This cap closes the drain under a drone's spray tank and connects the pump's suction line. It comes off by hand to clean the filter behind it.

Datum is the end of the tank's neck. From 2 to 8 mm behind that end the neck has a right-handed thread, 40 mm over the crests, 3 mm pitch and 1 mm high. The neck's flange, 44 mm across, begins 16 mm behind the end. A rubber ring, 40.4 outside, 27 inside and 2 mm thick, lies on the end, needs 0.4 mm of squeeze, and should come away with the cap. The suction elbow has a G1/4 male thread 7 mm long and a 16 mm hexagon. The ground is only 72 mm below the neck, so keep the cap short. It carries pesticide under slight suction. We build 2,000 a year.

Two threads meet here, and they need different treatment. The large one only has to hold a hand-tight seal. I mould it in PP with a ridge under 1 mm high, which is low enough for the cap to be pushed off the core. The G1/4 port has to hold a standard fitting, so it is tapped after moulding. The moulded hole is 10.2 to 10.4 mm wide, too narrow for the tap, and is first drilled out to 11.8 mm.

The port needs more depth than the 2.5 mm end wall gives. A boss about 20 mm across makes it 8 mm deep, enough for the elbow's 7 mm thread and no longer, since the ground is close.

The skirt is 14 mm deep and 46 mm across, with 12 scallops for the fingers. It stops before the neck's flange. The rubber ring is wider than the thread's crests, so once pushed in behind them it stays in the cap.

CAD program (CadQuery, mm):

```python
"""Outlet cap."""

import math
import cadquery as cq

BEAD, BEAD_BITE, BEAD_TURNS = 1, 0.62, 2  # height, overlap and turns of a moulded thread. An inside one strips off its core, which limits the overlap
BEAD_PLAY, BORE_PLAY, BORE_DRAFT = 0.25, 0.1, 1  # a side: on the flanks, and at the floor of the threaded bore
TANK_BOTTOM = 90
OUTLET_D = 40
OUTLET_H = 18
OUTLET_PITCH = 3
NECK_THREAD = 10  # where it starts, above the tank's face
CAP_WALL = 2.5
CAP_GRIP = 14
CAP_SCALLOPS = 12
SEAL_T, SEAL_SQUEEZE = 2, 0.4
PORT_D = 13.16


def slope(angle):
    return math.tan(math.radians(angle))


def thread_ridge(d, pitch, start, turns=BEAD_TURNS):
    """A moulded right-handed inside thread about the z axis, with 60 degree flanks and blunt ends on the x axis. Its crest is drafted."""
    middle, height = (d - BEAD_BITE) / 2, BEAD_BITE / 2
    half_width = lambda out: pitch / 4 - (BEAD_PLAY / 2 + out) * slope(30)
    foot, lean = height - BEAD - 0.2, 0.03
    section = [(middle - out, s * half_width(out)) for out, s in ((foot, -1), (height - lean, -1), (height, 1), (foot, 1))]
    helix = cq.Workplane(obj=cq.Wire.makeHelix(pitch, pitch, middle))
    turn = cq.Workplane("XZ").polyline(section).close().sweep(helix, isFrenet=True)
    return [turn.translate((0, 0, start + n * pitch)) for n in range(turns)]


OUTLET_SEAT_Z = TANK_BOTTOM - OUTLET_H - SEAL_T + SEAL_SQUEEZE
PORT_L = 8
OUTLET_CAP_D = OUTLET_D + 2 * CAP_WALL + 1


def outlet_cap_moulding():
    """z = 0 at the face that presses the seal, and the skirt lies toward -z."""
    r, bore = OUTLET_CAP_D / 2, OUTLET_D / 2 + BORE_PLAY
    profile = [
        (5.2, 0),
        (bore, 0),
        (bore + CAP_GRIP * slope(BORE_DRAFT), -CAP_GRIP),
        (r, -CAP_GRIP),
        (r - 0.4, CAP_WALL - 1),
        (r - 1.4, CAP_WALL),
        (10, CAP_WALL),
        (9.5, PORT_L),
        (5.1, PORT_L),
    ]
    cap = (
        cq.Workplane("XZ")
        .polyline(profile)
        .close()
        .revolve(360, (0, 0), (0, 1))
        .rotate((0, 0, 0), (0, 0, 1), -75)  # the seam lies between two scallops
    )

    scallop = cq.Solid.makeCone(4 - CAP_GRIP * slope(1.5), 4, CAP_GRIP, cq.Vector(0, 0, -CAP_GRIP))
    scallops = (
        cq.Workplane("XY", origin=(0, 0, CAP_WALL))
        .polarArray(r + 3, 0, 360, CAP_SCALLOPS)
        .eachpoint(lambda loc: scallop.moved(loc))
    )
    cap = cap.cut(scallops)

    for turn in thread_ridge(OUTLET_D, OUTLET_PITCH, OUTLET_SEAT_Z - TANK_BOTTOM + NECK_THREAD - OUTLET_PITCH / 2):
        cap = cap.union(turn)
    return cap


port = cq.Workplane("XY").circle(PORT_D / 2).extrude(PORT_L)  # G1/4

result = outlet_cap_moulding().cut(port)
```
